This shaft carries and turns the belt drum of a conveyor. All positions are along the axis from the drum's middle.

- Drum: two end discs 12 thick, outer faces at ±316; their bores will be cut to suit you.
- Bearings: 25 mm bore, inner rings from 348 to 381 on both sides. An M6 set screw holds each ring on the shaft.
- Left: a hollow-shaft worm gearbox, 25 mm bore with an 8 × 7 × 40 key centred at 494. Its hub runs from 438 to 550 and has to be held endwise. A loose spacer fills the gap from 381 to 438, between the bearing's inner ring and the hub.
- Right: an encoder hub, 25 mm bore, from 385 to 427.

The gearmotor weighs 17.5 kg and hangs on the shaft. An arm 200 mm long, in the plane at 438, stops it turning. Torque is 100 N·m, 150 at peak. The belt pulls the drum with 2,000 N. Speed reaches 60 rpm. 25 a year.

The bores fix 25 mm at both ends, so the question is whether 25 mm is enough beside the drum. At peak the torque arm loads the shaft with 750 N, which gives 55 N·m at the bearing. The gearmotor's weight adds 22. Just inside the bearing the belt adds about 32 more. With 150 N·m of torsion the combined stress is near 110 MPa, under half the yield of S235.

The shaft turns under these loads, so the bending reverses every turn and fatigue counts too. At the running torque of 100 N·m the three moments are 37, 22 and 32, together 91 N·m, or 59 MPa. S235 bears about 180 MPa of reversed bending when polished, and about 75 as turned and with a bearing ring fretting on it. So 25 mm is enough.

Between the bearings I thicken the shaft to 35 mm, so the disc welds sit on a larger section than the journals. This body runs 6 mm past each disc and tapers to 25 over the next 10 mm, which avoids a sharp step.

The shaft is turned from bright bar, 978 long. A keyway 4 deep is milled at 494. The left end stops 1 mm inside the hub and has an M8 thread, so a washer pulls on the hub and not on the shaft. It clamps the hub and the spacer against the bearing's inner ring. The shaft has no shoulder there, so the ring's set screw takes the pull, and it holds about 2 kN. Tighten the M8 screw to only 2 N·m, which pulls with about 1.3 kN, and secure it with thread locker. The usual 25 N·m would pull with about 16 kN and drag the shaft through the bearing. It is zinc plated after the drum is welded. The 25 mm seats are finished to h7 after welding, then masked from the plating and oiled: 8 µm of zinc would add 0.016 mm to their diameter, and the bores might not go on.

CAD program (FreeCAD, mm):

```python
"""Drive shaft."""

import FreeCAD as App
import Part
from FreeCAD import Vector

DRUM_L = 652
DISC_SET = 10
SHAFT_D = 25
SHAFT_BODY, SHAFT_TAPER, SHAFT_PROUD = 35, 10, 6  # the shafts are thicker where the discs are welded on
BEAM_X = 335
PLATE_T = 12
PLATE_X = BEAM_X + PLATE_T
UNIT_H = 34
TORQUE_ARM_T = 6
STUD_L = 88
KEY_L = 40
KEY_W = 8
BELT_GEAR_HALF = 53
HUB_PROUD = 3
SHAFT_TAP = 22

GEARBOX_Z = -PLATE_X - STUD_L - TORQUE_ARM_T - BELT_GEAR_HALF  # z along the shaft


def turned(profile):
    """A profile of (radius, z), revolved about z."""
    points = [Vector(x, 0, z) for x, z in profile]
    outline = Part.Face(Part.makePolygon(points + points[:1]))
    return outline.revolve(Vector(0, 0, 0), Vector(0, 0, 1), 360)


def keyway(y, z, depth):
    """A round-ended slot along the shaft, from y towards -y."""
    r, half = KEY_W / 2, (KEY_L - KEY_W) / 2
    a, b = Vector(-r, y, z - half), Vector(-r, y, z + half)
    c, d = Vector(r, y, z + half), Vector(r, y, z - half)
    outline = Part.Wire([
        Part.makeLine(a, b),
        Part.Arc(b, Vector(0, y, z + half + r), c).toShape(),
        Part.makeLine(c, d),
        Part.Arc(d, Vector(0, y, z - half - r), a).toShape(),
    ])
    return Part.Face(outline).extrude(Vector(0, -depth, 0))


def shaft_ends():
    """The ends of the drive shaft."""
    return GEARBOX_Z - BELT_GEAR_HALF - HUB_PROUD + 1, PLATE_X + UNIT_H + 48


def shaft_profile():
    (a, b), r, body = shaft_ends(), SHAFT_D / 2, DRUM_L / 2 - DISC_SET + SHAFT_PROUD
    return [(0, a), (r - 1, a), (r, a + 1), (r, -body - SHAFT_TAPER), (SHAFT_BODY / 2, -body), (SHAFT_BODY / 2, body), (r, body + SHAFT_TAPER), (r, b - 1), (r - 1, b), (0, b)]


part = turned(shaft_profile())
part = part.cut(keyway(-(SHAFT_D / 2 - 4), GEARBOX_Z, 8))  # DIN 6885: 4 deep in the shaft
part = part.cut(Part.makeCylinder(8 / 2, SHAFT_TAP, Vector(0, 0, shaft_ends()[0])))  # M8

result = part
Part.show(result)
```
